- Closes the side of an oil-filled worm-gear housing under water, where a wheel's axle comes out, and carries that axle's bearing.
- Datum: the housing's side face, with z outward, and the axle's axis.
- Housing: 82 mm bore; four M6 threads on a 95 mm circle at 45°; its foot lies 50 mm from the axis and must stay free.
- Ball bearing 30 x 62 x 16, from z = −17 to −1.
- Lip seal 30 x 47 x 7, lip toward the oil; the axle is 29.9 mm there. Shell grit must be kept off the seal.
- The nearest wheel begins at z = 12.
- Oil 0.3 bar over the sea. With one wheel stalled against an edge: up to 5.5 kN radially and 1.1 kN outward.
- Must go on either side of the housing. 30 a year.

Bearing, seal and housing bore must share one axis. So the cover is turned from 6061, with spigot, bearing seat and seal seat cut in one set-up, and then hard anodised.

The spigot reaches 17 mm into the 82 mm bore. It holds the bearing inside it and an O-ring in a groove outside. Even under that groove 8 mm of wall is left. The radial load presses the seat at only 5,500 / (62 × 16) = 5.5 MPa, and the thrust puts about 280 N on each screw.

The flange is 10 mm thick, which leaves 2 mm to the wheel. Its last 2 mm close in to 31.5 mm round the axle: a 0.8 mm gap that keeps coarse grit from the seal and also backs it up.

Two flats, each 50 mm from the axis, keep the foot free whichever side the cover is on.

The part in CadQuery (millimetres):

```python
"""Side cover."""

import cadquery as cq

MAIN_BEARING = (30, 62, 16)
SEAL_OD = 47
SEAL_SEAT = 7.5
GRIT_GAP = 0.8
GROOVE_W = 3.3
GROOVE_DEPTH = 1.9
FIT = 0.04
RING_PLAY = 0.02  # outer rings slide into H7 seats, on a film of removable retaining compound, so that no ring is pressed through its balls
SEAL_TRACK = 29.9
BOX_FOOT = -50
BOX_BORE = 82
SIDE_COVER_D, SIDE_COVER_T, SIDE_COVER_SPIGOT, SIDE_COVER_PCD = 112, 10, 17, 95
CLEAR = {6: 6.6, 8: 9, 10: 11, 12: 13}
SINK_M6 = 13.5
COVER_SEAT, COVER_RELIEF, COVER_WALL = (MAIN_BEARING[1] + RING_PLAY, MAIN_BEARING[2] + 0.2), (54, 1.3), 2
EDGE = 0.5  # chamfer of the outer corners

# radii
flange = SIDE_COVER_D / 2
spigot = (BOX_BORE - FIT) / 2
groove = BOX_BORE / 2 - GROOVE_DEPTH
seat = COVER_SEAT[0] / 2
relief = COVER_RELIEF[0] / 2
seal = SEAL_OD / 2
bore = SEAL_TRACK / 2 + GRIT_GAP

# heights
foot = -SIDE_COVER_SPIGOT
seat_end = foot + COVER_SEAT[1]
relief_end = seat_end + COVER_RELIEF[1]
seal_end = relief_end + SEAL_SEAT

section = [
    # spigot with an O-ring groove
    (spigot - EDGE, foot),
    (spigot, foot + EDGE),
    (spigot, -5 - GROOVE_W),
    (groove, -5 - GROOVE_W),
    (groove, -5),
    (spigot, -5),
    (spigot, 0),
    # flange
    (flange - EDGE, 0),
    (flange, EDGE),
    (flange, SIDE_COVER_T - EDGE),
    (flange - EDGE, SIDE_COVER_T),
    # wall, seal seat, relief and bearing seat
    (bore + EDGE, SIDE_COVER_T),
    (bore, SIDE_COVER_T - EDGE),
    (bore, seal_end + EDGE),
    (bore + EDGE, seal_end),
    (seal, seal_end),
    (seal, relief_end + EDGE),
    (seal + EDGE, relief_end),
    (relief, relief_end),
    (relief, seat_end),
    (seat, seat_end),
    (seat, foot + EDGE),
    (seat + EDGE, foot),
]

cover = (
    cq.Workplane("XZ")
    .polyline(section)
    .close()
    .revolve(360, (0, 0, 0), (0, 1, 0))
    .intersect(cq.Workplane("XY").box(SIDE_COVER_D, -2 * BOX_FOOT, 2 * SIDE_COVER_SPIGOT))
)

result = (
    cover.copyWorkplane(cq.Workplane("XY", origin=(0, 0, SIDE_COVER_T)))
    .polarArray(SIDE_COVER_PCD / 2, 45, 360, 4)
    .cskHole(CLEAR[6], SINK_M6, 90)
)
```
